The cooling fan of a vacuum pump plugs into a small 24 V socket that snaps into a 9.4 mm square opening in a 1.5 mm panel, but the pump's cast wall is 9 mm thick there, so a carrier for the socket is needed, 400 a year. It goes into a window in the casting, 22 mm wide, 19 mm high and 2 mm deep, with 3.5 mm corners. Measured from the window's centre, the floor has a 14 mm hole for socket and leads 3.5 mm to the left and an M3 thread 7 mm to the right, both at mid-height; the socket's rim is 11 mm square, the screw's head 5.7 mm wide, and people pull the plug by hand in a dry room.

The socket's snaps fix the thickness at 1.5 mm, so the carrier is a flat plate, laser-cut from 5052 aluminium and tumbled. In a dry room it needs no coating.

The plate measures 21.4 × 18.4 mm and has 0.3 mm of play on each side of the window. That fit does a job: there is only one screw, and the window's sides keep the plate from turning about it when someone pulls at the plug.

The 9.4 mm opening sits over the 14 mm hole, which leaves the snaps room to spread behind the plate. When the plug is pushed in, the plate rests on the casting round that hole. The 3.4 mm screw hole is 10.5 mm from the opening's centre, so about 2 mm remains between the screw's head and the socket's rim.

The model, in CadQuery:

```python
"""Socket plate."""

import cadquery as cq

CLEAR = {3: 3.4, 4: 4.5, 5: 5.5, 6: 6.6, 8: 9}
SHEET = 1.5
SOCKET_WINDOW = (22, 19, 3)
SOCKET_CORNER = 3.5
PLATE_SOCKET_X = -3.5
PLATE_SCREW_X = 7
FAN_SOCKET_CUT = 9.4

socket_cut = (
    cq.Workplane("XY", origin=(PLATE_SOCKET_X, 0, -SHEET))
    .rect(FAN_SOCKET_CUT, FAN_SOCKET_CUT)
    .extrude(SHEET)
    .edges("|Z")
    .fillet(0.5)
)

plate = (
    cq.Workplane("XY", origin=(0, 0, -SHEET))
    .rect(SOCKET_WINDOW[0] - 0.6, SOCKET_WINDOW[1] - 0.6)
    .extrude(SHEET)
    .edges("|Z")
    .fillet(SOCKET_CORNER)
    .cut(socket_cut)
)

screw_hole = (
    cq.Workplane("XY", origin=(PLATE_SCREW_X, 0, -SHEET))
    .circle(CLEAR[3] / 2)
    .extrude(SHEET)
)

result = plate.cut(screw_hole)
```
